This insert holds a bought rocker switch in the front of a rack power strip. Measure from the centre of its face; depths run back.

It slides lengthwise into a metal channel. The channel's front lips are 39.8 mm apart, 1.2 mm thick and flush with the face; behind them it is 42 mm high. Its rails face forward at 20.1 mm depth, from 16.2 mm above and below centre outward. Each has a rib 1.2 mm wide and high along its inner edge. The legs must not spread.

The frame gets 29 mm of the row. The left neighbour reaches 0.6 mm behind it, from 1.35 mm depth, and the right seam needs the same cover.

The switch wants a 22.2 x 30.2 mm cut-out, slightly longer in panels over 1.5 mm. Its flange is 25 x 34.6 mm, its catches suit a 2 mm panel, and its tabs end at 26 mm depth. Fingers press with about 5 N. Flame class V-0; 50,000 a year.

The frame has to fill its place in the channel, hold the switch and keep the channel's legs together. An open-backed box does all three, and it comes out of a two-plate mould in V-0 polycarbonate.

The face is 28.95 x 39.5 mm, which leaves 0.15 mm of play at each lip. Behind the lips the box grows to 41.7 mm, so its shoulders overlap them by 0.95 mm a side. The skirts reach 19.95 mm back and stand on the rails. The end walls are notched 1.2 mm deep across the ribs, so they straddle both and stop the legs from spreading.

The whole box sits 0.6 mm to the right of the face. That covers the right seam and makes room for the left neighbour.

The face is 2 mm thick to suit the catches, so the opening is 30.4 mm long. The switch's flange hides its edges. Walls start at 1.7 mm with 0.5 degree of draft, and a shallow recess takes the gate's scar.

The model, in CadQuery:

```python
"""Switch frame."""

import math

import cadquery as cq

HEIGHT = 44.4
DEPTH = 45
BODY_WALL = 1.2
OPENING, LIP_T = 39.8, 1.2  # between the front lips, and their thickness
PORT_Y = 18.6
PORT_R = 2.4
INSIDE = HEIGHT - 2 * BODY_WALL
RAIL = DEPTH / 2 - PORT_R
RAIL_Y, RAIL_RIB = PORT_Y - PORT_R, 1.2  # the modules hook over a rib on each rail, so that the legs can't spread
SWITCH_W = 29
SEAM, EDGE = 0.05, 0.3
LAP = 0.6  # behind each seam a module reaches under its right neighbour, by the slack of the whole row
FACE_T, WALL, DRAFT, PLAY, BLEND = 2, 1.7, 0.5, 0.15, 0.5
FACE_H, BOX_H, SHOULDER, SKIRT = OPENING - 2 * PLAY, INSIDE - 2 * PLAY, LIP_T + PLAY, RAIL - PLAY
HOOK_Y = RAIL_Y + RAIL_RIB + PLAY
GATE_OFF, GATE_RELIEF = 4.5, (5, 0.3)  # room for the gate's scar
SWITCH_CUT = (22.2, 30.2)


def drafted(width, height, radius, top, amount, angle=DRAFT):
    """Extrudes a rounded rectangle along z, its sides leaning in by the mould's draft."""
    outline = cq.Sketch().rect(width, height).vertices().fillet(radius)
    return cq.Workplane("XY", origin=(LAP, 0, top)).placeSketch(outline).extrude(amount, taper=angle)


def module(width, deep=SKIRT):
    """A shallow box whose shoulders lie behind the body's lips and whose skirts stand on its rails, outside their ribs."""
    width -= SEAM
    face = (
        cq.Workplane("XY", origin=(0, 0, -SHOULDER))
        .box(width, FACE_H, SHOULDER, centered=(True, True, False))
        .faces(">Z")
        .edges("|Y")
        .chamfer(EDGE)
    )
    skirt = drafted(width, BOX_H, BLEND, -SHOULDER, SHOULDER - deep)

    # the relief is widest at the skirt's free end
    lean = (deep - SHOULDER) * math.tan(math.radians(DRAFT))
    relief = (
        cq.Workplane("XY", origin=(LAP + width / 2 - GATE_OFF, BOX_H / 2, -deep))
        .rect(GATE_RELIEF[0] + 2 * lean, 2 * GATE_RELIEF[1] + 2 * lean)
        .extrude(deep - SHOULDER, taper=DRAFT)
    )
    cavity = drafted(width - 2 * WALL, BOX_H - 2 * WALL, 0.8, -FACE_T, FACE_T - deep, -DRAFT)
    hooks = cq.Workplane("XY", origin=(LAP, 0, -SKIRT)).box(
        width, 2 * HOOK_Y, RAIL_RIB, centered=(True, True, False)
    )
    return (
        face.union(skirt.cut(relief))
        .cut(cavity)
        .edges(cq.selectors.BoxSelector((-width, -BOX_H, -FACE_T - 0.01), (width, BOX_H, -FACE_T + 0.01)))
        .fillet(BLEND)
        .cut(hooks)
    )


opening = cq.Workplane("XY", origin=(0, 0, -FACE_T)).box(
    SWITCH_CUT[0], SWITCH_CUT[1] + 0.2, FACE_T, centered=(True, True, False)
)  # longer in a panel over 1.5 thick
frame = module(SWITCH_W).cut(opening)

result = frame
```
